Between a small robot's elbow servo and its hand we need a forearm, the same for left and right. Measure from the elbow shaft and from the plane square to it that lies 20 mm in from the servo's bottom, the face on which the bush stands.

- On one side, a horn: face at 23.5 mm, 20 mm across, with an 8 mm hub 1.5 mm long and screw holes every 45° on a 14 mm circle. It is already on the servo when the forearm is fitted.
- On the other side, a fixed 5.7 mm bush on the shaft line, fitted last. It is free from 23 to 25.5 mm.
- On the bush's side, a 2.9 mm gauge pin must pass through into the holder, 9.5 mm from the shaft, straight toward the hand.
- The hand: a flat seat 24 mm from the shaft, square to the arm, with four screws at 45° on a 14 mm circle and an 8 mm hub that enters 0.3 mm.

The elbow turns 88° each way and stalls at 0.73 N m. Make 2,000 a year.

A U of 1.5 mm 5052 aluminium reaches both ends of the shaft line, so the servo's own bearing is not left to hold the arm alone. At 2,000 a year it is laser cut and bent; a stamping die would not pay.

The horn is already in place, so that leg is a fork. Its open slot, 8.2 mm wide, slides over the hub, and three screws then hold it. All the torque passes through this leg, so the bend between it and the web is twisted: 3 x 730 / (20 x 1.5²) = 49 MPa in shear, under half of what this alloy bears.

The other leg only guides. It tapers to a 6.5 mm radius round a 6 mm hole, and the bush goes in from outside. A 3 mm hole takes the gauge pin.

The web has an 8.2 mm hole for the hand's hub and all eight holes of the 14 mm circle. The fork also has four 1.6 mm holes.

The part in CadQuery (millimetres):

```python
"""Forearm bracket."""

import math
import cadquery as cq

M2_CLEAR = 2.2
HORN_CIRCLE = 14
HUB_CLEAR = 8.2
PIVOT_D = 6
SHEET = 1.5
BEND_R = 1.5
BEND = SHEET + BEND_R
SPAN_IN = 47
INNER = SPAN_IN / 2
OUTER = INNER + SHEET
BRACKET_W, WEB_W, WEB_L = 20, 22, 20
FOREARM_REACH = 24
PRONG, IDLER_R, PIN_D = 3, 6.5, 1.6
GAUGE_D, GAUGE_AT = 3, 9.5
CORNER_PINS_AT, CORNER_PINS_W = 7, 14  # kept two thicknesses off the bend


def horn_holes(*angles):
    return [(HORN_CIRCLE / 2 * math.cos(math.radians(a)), HORN_CIRCLE / 2 * math.sin(math.radians(a))) for a in angles]


FORK_SCREWS, DIAGONAL_SCREWS = horn_holes(90, 180, 270), horn_holes(45, 135, 225, 315)
LONG_SCREWS = horn_holes(90, 270)
CROSS_SCREWS = horn_holes(0, 180)

reach = FOREARM_REACH
root, half, web_half = BEND - reach, BRACKET_W / 2, OUTER - BEND
notch, step = HUB_CLEAR / 2, (WEB_W - BRACKET_W) / 2

# web
side = [
    (half, -web_half),
    (half, -WEB_L / 2 - 2 * step),
    (WEB_W / 2, -WEB_L / 2),
    (WEB_W / 2, WEB_L / 2),
    (half, WEB_L / 2 + 2 * step),
    (half, web_half),
]
web = (
    cq.Workplane("YZ", origin=(-reach, 0, 0))
    .polyline(side + [(-x, y) for x, y in side[::-1]])
    .close()
    .extrude(SHEET)
    .edges("|X")
    .edges(cq.selectors.BoxSelector((-reach - 1, -WEB_W, -web_half + 1), (root, WEB_W, web_half - 1)))
    .fillet(1)
    .pushPoints([(0, 0)])
    .circle(notch)
    .cutBlind(SHEET)
    .pushPoints(LONG_SCREWS + CROSS_SCREWS + DIAGONAL_SCREWS)
    .circle(M2_CLEAR / 2)
    .cutBlind(SHEET)
)

# bends
diagonal = math.sqrt(0.5)
bend = (
    cq.Workplane("XZ")
    .moveTo(-reach, web_half)
    .threePointArc((root - BEND * diagonal, web_half + BEND * diagonal), (root, OUTER))
    .lineTo(root, INNER)
    .threePointArc((root - BEND_R * diagonal, web_half + BEND_R * diagonal), (root - BEND_R, web_half))
    .close()
    .extrude(BRACKET_W / 2, both=True)
)

# fork
fork = (
    cq.Workplane("XY", origin=(0, 0, INNER))
    .moveTo((root + PRONG) / 2, 0)
    .rect(PRONG - root, BRACKET_W)
    .extrude(SHEET)
    .moveTo(notch, 0)
    .slot2D(4 * notch, 2 * notch)
    .cutBlind(SHEET)
    .edges("|Z and >X")
    .fillet(2)
    .pushPoints(FORK_SCREWS)
    .circle(M2_CLEAR / 2)
    .cutBlind(SHEET)
    .pushPoints(horn_holes(135, 225) + [(CORNER_PINS_AT - reach, s * CORNER_PINS_W / 2) for s in (-1, 1)])
    .circle(PIN_D / 2)
    .cutBlind(SHEET)
)

# The leg that tapers from the web to a round end about the pivot, with the gauge hole
angle = math.atan2(half, root) - math.acos(IDLER_R / math.hypot(root, half))
touch_x, touch_y = IDLER_R * math.cos(angle), IDLER_R * math.sin(angle)
idler_leg = (
    cq.Workplane("XY", origin=(0, 0, -OUTER))
    .moveTo(touch_x, touch_y)
    .lineTo(root, half)
    .lineTo(root, -half)
    .lineTo(touch_x, -touch_y)
    .threePointArc((IDLER_R, 0), (touch_x, touch_y))
    .close()
    .extrude(SHEET)
    .pushPoints([(0, 0)])
    .circle(PIVOT_D / 2)
    .cutBlind(SHEET)
    .pushPoints([(-GAUGE_AT, 0)])
    .circle(GAUGE_D / 2)
    .cutBlind(SHEET)
)

result = web.union(bend).union(bend.mirror("XY")).union(fork).union(idler_leg)
```
